- Closes one of two service openings in the back of a control cabinet, 120 a year.
- Opening: 720 x 500 mm, in a wall of 2 mm sheet that can take pressed-in nuts.
- The two openings are centred 780 mm apart, so the doors together must leave a gap there.
- Seal: self-adhesive foam strip, 20 mm wide and 4 mm thick, to be squeezed evenly to 3 mm all round for IP54.
- Opened only for service, a few times a year, by one person standing behind the machine. It may come right off. The openings' middle is 1.95 m above the floor.
- The cabinet rides on a gantry that brakes at 1.5 m/s², in metal dust.
- An earth lead must reach the door.

A door opened a few times a year needs no hinges or lock. A flat lift-off panel is cheaper and seals more evenly, as every screw pulls straight onto the foam.

It overlaps the opening by 20 mm all round, the width of the strip, which makes it 760 x 540 mm. That leaves 20 mm between the two doors. The sheet is 2 mm DC01, laser-cut, with 8 mm corners and no bends. It weighs 6.4 kg, which one person can hold at chest height while starting a screw. With the door's middle 1.95 m up, that takes a work platform about 600 mm high.

Twenty M4 screws run through the middle of the strip: seven along the top and seven along the bottom at 120 mm, and three up each side at 130 mm. No stretch of seal is then longer than about 130 mm between screws. The wall's designer is asked for twenty pressed-in M4 nuts round each opening, in the same places. The earth stud is welded to the inside, so the face needs no extra hole.

The even squeeze to 3 mm sets this pitch. Soft foam pushes back with about 0.03 N/mm² there, or 0.6 N per mm of strip. Between screws 240 mm apart, a 50 mm band of the sheet along the edge (I = 33 mm⁴) would bow by 0.6 x 240⁴ / (384 x 210,000 x 33) = 0.7 mm, most of the 1 mm squeeze. At 130 mm the same sum gives 0.06 mm.

A close pitch doesn't stop a screw from crushing the foam further. Each screw therefore has a steel sleeve round it as a stop, 8 mm across and 3 mm long. It sits in a 7 mm hole punched through the foam, which grips it when the door comes off. The sleeves are bought, and aren't in the model below.

The model, in build123d:

```python
"""Cabinet door."""

from build123d import *

BACK = (0, 1, 0)


def pair(half, middle=0):
    return middle - half, middle + half


def row(count, pitch, middle=0):
    return [middle + (k - (count - 1) / 2) * pitch for k in range(count)]


def grid(xs, ys, zs):
    """All points with one of the xs, one of the ys and one of the zs; each may be a single number."""
    xs, ys, zs = ([v] if isinstance(v, (int, float)) else v for v in (xs, ys, zs))
    return [(x, y, z) for x in xs for y in ys for z in zs]


SKIN = 2  # thickness of the door's sheet
DOOR_W = 760
DOOR_H = 540
DOOR_LAP = 20
DOOR_SCREWS = grid(row(7, 120), 0, pair((DOOR_H - DOOR_LAP) / 2)) + grid(pair((DOOR_W - DOOR_LAP) / 2), 0, row(3, 130))  # each with a 3 mm long sleeve in the foam as a stop
STANDING = (Align.CENTER, Align.CENTER, Align.MIN)


def seats(points, way):
    """Places at the points, with z along way."""
    return [Plane(p, z_dir=way).location for p in points]


def bosses(points, way, d, length, mode=Mode.ADD):
    with Locations(*seats(points, way)):
        Cylinder(d / 2, length, align=STANDING, mode=mode)


def holes(points, way, d, depth):
    bosses(points, way, d, depth, Mode.SUBTRACT)


with BuildPart() as door:
    with BuildSketch(Plane.XZ):
        RectangleRounded(DOOR_W, DOOR_H, 8)
    extrude(amount=-SKIN)
    holes(DOOR_SCREWS, BACK, 4.5, SKIN)

result = door.part
```
